- Holds a humidity card, about 50 x 75 mm, flat against the inside of a transparent cabinet door, where it is read from outside.
- Datum: the door's inner face and the middle of the door's lower rib.
- The rib is a plain PVC bar, 11 high, standing 19 off the door. The next rib's underside is 119.5 above the datum.
- The user must be able to move the part along the rib, and change cards, without tools.
- With the door shut, a shelf's front edge stays 25 clear of the door's inner face.
- The only load is the card's weight and the jolt of a closing door.
- Dry air inside; wiped with alcohol. Make 2,000 a year.

The rib is already there, so the clip grips it and the door needs no hole. A single strip of 301 spring steel, 0.38 x 12 mm, does both jobs and does not rust when wiped. It is cut and formed on a multi-slide.

The strip wraps three sides of the rib. Off the rib its jaws toe in by 6 degrees, so it holds by spring force and still slides. The bends have an inside radius of 1.6 mm, about four times the thickness, which hard strip needs to bend without cracking. The back stands 1.6 mm clear of the rib so that these radii miss its corners. The whole clip reaches 21 mm from the door, inside the 25 allowed.

A 46 mm arm runs up the door and presses on the card. For this it is bent up from its jaw by 86 degrees, not 90, so with the jaw's 6 degrees of toe-in it leans 10 degrees toward the door off the rib. On the rib the jaw opens and swings it back by 6 to 8 degrees, and the 2 to 4 that are left press on the card. The program, drawn with the clip on the rib, doesn't show this. Beyond it, a 6 mm tip flares out by 35 degrees, so a card slips behind it. The tip's corners are rounded to R4 for fingers.

The part in CadQuery (millimetres):

```python
"""Card clip. Grips the rib; its arm holds a humidity card against the door.

Drawn as it sits on the rib, not as formed: off the rib, the jaws toe in by 6 degrees and the arm is bent up from its jaw by 86 degrees, not 90, so it leans 10 degrees toward the door.
"""

from math import cos, radians, sin, tan
import cadquery as cq

RIB_H = 11
RIB_D = 19
CLIP_W = 12
CLIP_T = 0.38
CLIP_R = 1.6
CLIP_GRIP = 0.1
CLIP_LIP, CLIP_ARM, CLIP_TIP, CLIP_TIP_R, CLIP_FLARE = 6, 46, 6, 4, 35


def strip(points, t, r):
    """The section of a strip t thick along its middle line, bent to the inside radius r."""
    pts = [cq.Vector(*p) for p in points]
    bend = r + t / 2

    # points of the middle line with its direction there; each bend has a start, a middle and an end
    line = [(pts[0], pts[1] - pts[0])]
    for a, b, c in zip(pts, pts[1:], pts[2:]):
        u, v = (b - a).normalized(), (c - b).normalized()
        half = u.getAngle(v) / 2
        setback = bend * tan(half)
        line += [
            (b - u * setback, u),
            (b + (v - u).normalized() * (bend / cos(half) - bend), u + v),
            (b + v * setback, v),
        ]
    line.append((pts[-1], pts[-1] - pts[-2]))

    def side(offset):
        moved = [p + d.normalized().cross(cq.Vector(0, 0, 1)) * offset for p, d in line]
        return [(p.x, p.y) for p in moved]

    right, left = side(t / 2), side(-t / 2)[::-1]
    s = cq.Workplane("YZ").moveTo(*right[0])
    for edge in (right, left):
        if edge is left:
            s = s.lineTo(*left[0])
        for i in range(1, len(edge) - 1, 3):
            s = s.lineTo(*edge[i]).threePointArc(edge[i + 1], edge[i + 2])
        s = s.lineTo(*edge[-1])
    return s.close()


def clip_line():
    """The clip's middle line, as (off the door, up from the rib's middle)."""
    face, jaw, back = CLIP_T / 2, RIB_H / 2 - CLIP_GRIP + CLIP_T / 2, RIB_D + CLIP_R + CLIP_T / 2
    flare = radians(CLIP_FLARE)
    return [(face, -jaw - CLIP_LIP), (face, -jaw), (back, -jaw), (back, jaw), (face, jaw), (face, jaw + CLIP_ARM),
            (face + CLIP_TIP * sin(flare), jaw + CLIP_ARM + CLIP_TIP * cos(flare))]


result = (
    strip(clip_line(), CLIP_T, CLIP_R)
    .extrude(CLIP_W / 2, both=True)
    .edges()
    .filter(lambda e: abs(e.Length() - CLIP_T) < 0.01 and e.Center().z > CLIP_ARM)
    .fillet(CLIP_TIP_R)
)
```
